The driver of a robot mower rests the left foot here, and steps on it to get up. 200 a year.

Datum: the mower's middle plane, at the rear screw row, on top of the floor beams; x forward, y left.
- The beams' flat tops lie at x = -48 to 12 and 312 to 372. M6 threads in them: x = 0 and 342, y = 185 and 280.
- Rear: a box ends at x = -16.
- Right: a cable tunnel's wall ends at y = 136.
- Left: a frame tube of 42.4 mm runs along x at y = 340, 20 mm below the beams' tops.
- The floor should reach at least to x = 430.
- Load: a driver of 120 kg on one foot, 1,180 N over a sole 250 mm long.
- Rain and mud must not stand on it. It is unscrewed for service.

A flat plate between two beams is easy to make, but 3 mm of steel alone is limp over the free 300 mm. I bend the left edge down by 16.5 mm between the beams. It stops 3 mm short of each, so the plate lies flat on their tops.

A full step in the middle gives 1,180 / 4 × (300 - 125) = 52 Nm. Plate and flange together have about 330 mm³, so the flange's edge bears 156 MPa, within S235. The inner edge has no flange, and a heel right beside the tunnel bends it more; that should be tested.

The plate leaves 3.5 mm to the tunnel and about 3 mm to the frame tube. It runs on to x = 448, past the front beam, where a second flange stiffens the edge.

Nineteen holes of 10 mm and two of 28 mm drain it. It is laser-cut, bent and powder coated, with four 6.6 mm screw holes.

A wet or muddy boot can slip on bare powder coat, and flat-cut holes give it little grip. So nine self-adhesive outdoor grit strips lie across the top, 25 mm wide and 150 mm long: one in each of the six 29 mm gaps between the hole rows, one on each side of the front screws, and one just ahead of the rear screws, where the heel stands as the driver gets up. They leave all holes and screws free and end about 9 to 13 mm short of the plate's edges, so water still runs off. They are stuck on the clean, dry coat before the plate is fitted, and replaced when they wear smooth.

CAD program (FreeCAD, mm):

```python
"""Footplate left. Drawn in the mower's axes, from the ground under the rear axle: the brief's datum lies at (478, 0, 494)."""

import math
import FreeCAD as App
import Part
from FreeCAD import Vector

CLEAR = {3: 3.4, 4: 4.5, 5: 5.5, 6: 6.6, 8: 9, 10: 11, 12: 13}  # ISO 273 clearance holes
RAIL_Z = 474
FLOOR_BEAM_X, FLOOR_BEAM = (460, 820), (60, 40)
FLOOR_Z = RAIL_Z + FLOOR_BEAM[1] / 2
FOOT_X, FOOT_Y, FOOT_T = (466, 925), (139.5, 316), 3


def folded(origin, u_dir, start, end, t, sweep):
    """A sheet that runs along u_dir from start to end and turns down there, with inside radius t."""
    top, bottom = FLOOR_Z + t, FLOOR_Z + t / 2 - 18
    bend_u, bend_z = end - 2 * t, top - 2 * t
    c = math.sqrt(0.5)

    def at(u, z):
        return origin + u_dir * u + Vector(0, 0, z)

    edges = [
        Part.LineSegment(at(start, FLOOR_Z), at(bend_u, FLOOR_Z)),
        Part.Arc(at(bend_u, FLOOR_Z), at(bend_u + t * c, bend_z + t * c), at(end - t, bend_z)),
        Part.LineSegment(at(end - t, bend_z), at(end - t, bottom)),
        Part.LineSegment(at(end - t, bottom), at(end, bottom)),
        Part.LineSegment(at(end, bottom), at(end, bend_z)),
        Part.Arc(at(end, bend_z), at(bend_u + 2 * t * c, bend_z + 2 * t * c), at(bend_u, top)),
        Part.LineSegment(at(bend_u, top), at(start, top)),
        Part.LineSegment(at(start, top), at(start, FLOOR_Z)),
    ]
    return Part.Face(Part.Wire([e.toShape() for e in edges])).extrude(sweep)


def bores(places, d, depth):
    """Holes down from the top of the plate at each place."""
    return [Part.makeCylinder(d / 2, depth, Vector(x, y, FLOOR_Z + FOOT_T - depth)) for x, y in places]


FOOT_SCREWS = [(478, 185), (478, 280), (820, 185), (820, 280)]

inner, outer = FOOT_Y
x_start, x_end = FLOOR_BEAM_X[0] + 33, FLOOR_BEAM_X[1] - 33
side = folded(Vector(x_start, 0, 0), Vector(0, 1, 0), inner, outer, FOOT_T, Vector(x_end - x_start, 0, 0))
front = folded(Vector(0, inner, 0), Vector(1, 0, 0), FOOT_X[0], FOOT_X[1] + FOOT_T / 2, FOOT_T, Vector(0, outer - 9 - inner, 0))
plate = side.fuse(front).removeSplitter()

holes = bores(FOOT_SCREWS, CLEAR[6], 5)
# The hole rows leave 29 mm between them for grit strips 25 mm wide
rows = [(x, y) for k, x in enumerate(range(535, 790, 39)) for y in ((165, 220, 275), (192, 248))[k % 2]]
holes += bores(rows + [(860, 220)], 10, 5)
holes += bores([(880, 168), (892, 268)], 28, 5)

result = plate.cut(holes)
Part.show(result)
```
